- Holds three inductive switches under a rail cart, to sense a bar on the track.
- Datum: cart middle and rail-head level.
- Girder flange above: underside at 144 mm.
- Switches: 40 × 40 × 55 high, sensing faces down at 50 mm, at x = −870, −570 and −490. Each has M5 threads in its side, 28 and 46 mm above its face. Each needs 15 mm of adjustment either way along the cart.
- Leads leave the switches' tops and must reach a splitter on the other side of the support.
- Splitter: 100 × 40 mm, centred at x = −670, height 112, with M5 screws 120 mm apart.
- Nothing may hang below 50 mm.
- 20 a year; light load, some vibration.

One plate can carry all three switches on one side and the splitter on the other. I cut it from 5 mm S235 by laser, 490 × 78 mm, and weld its top edge to the flange.

Its lower edge is at 66 mm, 16 mm above the sensing faces, so the switches are the lowest things there. Each switch has two level slots 5.5 mm wide, with 30 mm between end centres. They give the 15 mm either way, and two screws stop the switch from tilting.

Above each switch a 50 mm wide window is open to the top edge. It starts at 108 mm, just over the switch body, and lets the lead through without a loop underneath. The splitter's M5 holes are tapped in the plate, so it needs no nuts.

The part in build123d (millimetres):

```python
"""Switch hanger. x runs along the cart, y is the height above the rail. The switches are set in its slots, and their leads pass its windows"""

import math
from build123d import *

FLANGE_T = 20
GIRDER_Z = 164
CLEARANCE = 50
M5_HOLE = 5.5
STRIKER_X = -770
STRIKER_L = 540
STRIKER_H = 40
STRIKER_RAMP = 45
STRIKER_TRIP = STRIKER_X + (STRIKER_L - STRIKER_H / math.tan(math.radians(STRIKER_RAMP))) / 2  # half way up the ramp that the switches meet
TRIPS = (350, 50, -30)  # how far the cart is short of the centre of the turntable that it drives on to, at slow-down, stop and final limit
LIMIT_X = [STRIKER_TRIP - trip for trip in TRIPS]
LIMIT_H = 55
LIMIT_SCREWS = (28, 46)
LIMIT_SHIFT = 15
HANGER_T, HANGER_Z, HANGER_END, HANGER_WINDOW = 5, CLEARANCE + 16, 55, 50
SPLITTER_AT = (LIMIT_X[1] - 100, 112)
SPLITTER_SCREWS = (120, 0)
SIDES = (-1, 1)


def grid_of(dx, dy):
    return sorted({(sx * dx / 2 + 0.0, sy * dy / 2 + 0.0) for sx in SIDES for sy in SIDES})


def anticlockwise(points):
    area = sum(a[0] * b[1] - a[1] * b[0] for a, b in zip(points, [*points[1:], points[0]]))
    return points if area > 0 else points[::-1]


def plate(outline, t, holes=()):
    """A flat piece, with z = 0 in the middle of its thickness. holes: (diameter, places)."""
    with BuildPart() as part:
        with BuildSketch():
            Polygon(*anticlockwise(outline), align=None)
            for d, places in holes:
                with Locations(*places):
                    Circle(d / 2, mode=Mode.SUBTRACT)
        extrude(amount=t / 2, both=True)
    return part.part


left, right, top, sill = LIMIT_X[0] - HANGER_END, LIMIT_X[-1] + HANGER_END, GIRDER_Z - FLANGE_T, CLEARANCE + LIMIT_H + 3
threads = [(SPLITTER_AT[0] + x, SPLITTER_AT[1] + y) for x, y in grid_of(*SPLITTER_SCREWS)]
with BuildPart() as hanger:
    add(plate([(left, HANGER_Z), (right, HANGER_Z), (right, top), (left, top)], HANGER_T, [(5, threads)]))
    with BuildSketch():
        with Locations(*[(x, top) for x in LIMIT_X]):
            RectangleRounded(HANGER_WINDOW, 2 * (top - sill), HANGER_T)
        with Locations(*[(x, CLEARANCE + at) for x in LIMIT_X for at in LIMIT_SCREWS]):
            SlotCenterToCenter(2 * LIMIT_SHIFT, M5_HOLE)
    extrude(amount=HANGER_T, both=True, mode=Mode.SUBTRACT)

result = hanger.part
```
